- One a year, for the welded frame of an indoor mobile robot.
- It ties together what meets at the frame's front. Positions are from the robot's middle:
  - two rails behind it at ±120 mm, each 25 mm wide and 50 mm high
  - two rails ahead of it at ±60 mm, of the same section, which lead to the casters
  - two posts below it at ±60 mm, 25 x 25 mm
  - two straps, 25 mm wide, on its front face at ±120 mm, which hold the seat frame
- Load: 600 N upward from each caster, up to 190 mm ahead of the bar's middle, bumps included. It enters at ±60 mm and leaves at ±120 mm.
- Indoors, powder-coated with the frame.

The rails ahead and behind don't line up, so the bar is twisted between them. Each side brings 600 N x 190 mm = 114 N m across a step of 60 mm. A closed section takes that well: in a 50 x 25 x 2 mm tube the shear stress is 114,000 / (2 x 1,104 x 2) = 26 MPa. Bending over the same step, 36 N m, adds 10 MPa.

S235 tube welds easily, and its flat faces receive all eight neighbours without coping. The height of 50 mm equals that of the rails, so tops and undersides are flush.

At 265 mm the bar ends level with the outer faces of the rear rails. Its ends stay open, so it needs no vent, and push-in plugs can close them after coating. Two saw cuts finish it.

CAD program (build123d, mm):

```python
"""Front crossbar."""

from build123d import *

UP = (0, 0, 1)
ON_BASE = (Align.CENTER, Align.CENTER, Align.MIN)
WALL, TUBE_R, VENT = 2, 3, 4
TUBE = 25
DEEP = 50
STRAP_X = 120
FRONT_BAR = (2 * STRAP_X + TUBE, TUBE, DEEP)


def at(origin, z=UP, x=None):
    """The place at origin whose z, and x if given, point these ways."""
    return Location(Plane(origin=origin, z_dir=z, x_dir=x))


def drill(points, way, d, depth):
    """Plain holes from each point along way."""
    with Locations(*[at(point, way) for point in points]):
        Cylinder(d / 2, depth, align=ON_BASE, mode=Mode.SUBTRACT)


def tube_section(size, axis, wall=WALL, radius=TUBE_R):
    """The section of a rectangular tube that runs along axis."""
    plane, w, h = {"X": (Plane.YZ, size[1], size[2]), "Y": (Plane.XZ, size[0], size[2]), "Z": (Plane.XY, size[0], size[1])}[axis]
    with BuildSketch(plane) as section:
        RectangleRounded(w, h, radius)
        if radius > wall:
            RectangleRounded(w - 2 * wall, h - 2 * wall, radius - wall, mode=Mode.SUBTRACT)
        else:
            Rectangle(w - 2 * wall, h - 2 * wall, mode=Mode.SUBTRACT)
    return section.sketch


size = FRONT_BAR
axis = "X"
vent = None

with BuildPart() as tube:
    extrude(tube_section(size, axis), size["XYZ".index(axis)] / 2, both=True)
    if vent:
        drill([(0, 0, 0)], vent, VENT, DEEP)

result = tube.part
```
